The right drive wheel of a 380 g walking toy needs a grip on hard floors. Its ABS rim is 3.8 mm wide, 15.6 mm across at the edges and 16.4 mm at a ridge in the middle, and the tread has to run 10 mm from the rim's centre. Measured from the rim's middle plane, the walls of the wheel slot stand 2.7 mm away on the inside and 2.9 mm on the outside. Over the slot the disc of the leg's crank turns 2.5 mm away on the outside, and the rim, which sits 1.8 mm off the axle's centre, lifts the tyre past the disc's lower edge once a turn. The wheel turns at 137 rpm, carries about 1 N and drives with up to 0.5 N, often in tight circles. Children under three will pick at it, and anything they can pull off with 90 N counts as a choking hazard. Output is 150,000 a year.

A stretched ring could be picked off, so the tyre is moulded straight on to the rim in a TPE grade that bonds to ABS. The ridge is buried in the rubber and holds it sideways as well. It is only 0.4 mm high, though, and rubber stretched by 5% slips over it, so the 90 N rests on the bond. That is to be tested by pulling at the tyres of moulded wheels before the grade is settled.

At 4 mm wide the tyre stands 0.1 mm past each edge of the rim and leaves 0.7 mm to the inner wall of the slot, 0.9 mm to the outer and 0.5 mm to the crank. The rubber is 1.8 mm thick over the ridge. Both outer edges are rounded to 1.5 mm, which thins it to 1.2 mm at the rim's edges and leaves a flat tread only 1 mm wide; so narrow a contact twists easily in a tight circle. Driving 0.5 N on 1 N of load needs a friction of 0.5, which soft TPE should give on a clean floor. That is to be tested on dusty ones.

The part in CadQuery (millimetres):

```python
"""Tyre."""

import cadquery as cq

WHEEL_D = 20
TYRE_W = 4
RIM_D = 15.6
SHOULDER_R = 1.5

RIM_W = TYRE_W / 2 - 0.1


def tyre_seat():
    return [(RIM_D / 2, -RIM_W), (RIM_D / 2 + 0.4, 0), (RIM_D / 2, RIM_W)]


r, w, out = RIM_D / 2, TYRE_W / 2, WHEEL_D / 2
tyre = (
    cq.Workplane("XZ")
    .moveTo(r, -w)
    .lineTo(out - SHOULDER_R, -w)
    .tangentArcPoint((out, -w + SHOULDER_R), relative=False)
    .lineTo(out, w - SHOULDER_R)
    .tangentArcPoint((out - SHOULDER_R, w), relative=False)
    .lineTo(r, w)
    .polyline(tyre_seat()[::-1], includeCurrent=True)
    .close()
    .revolve(360, (0, 0, 0), (0, 1, 0))
)

result = tyre
```
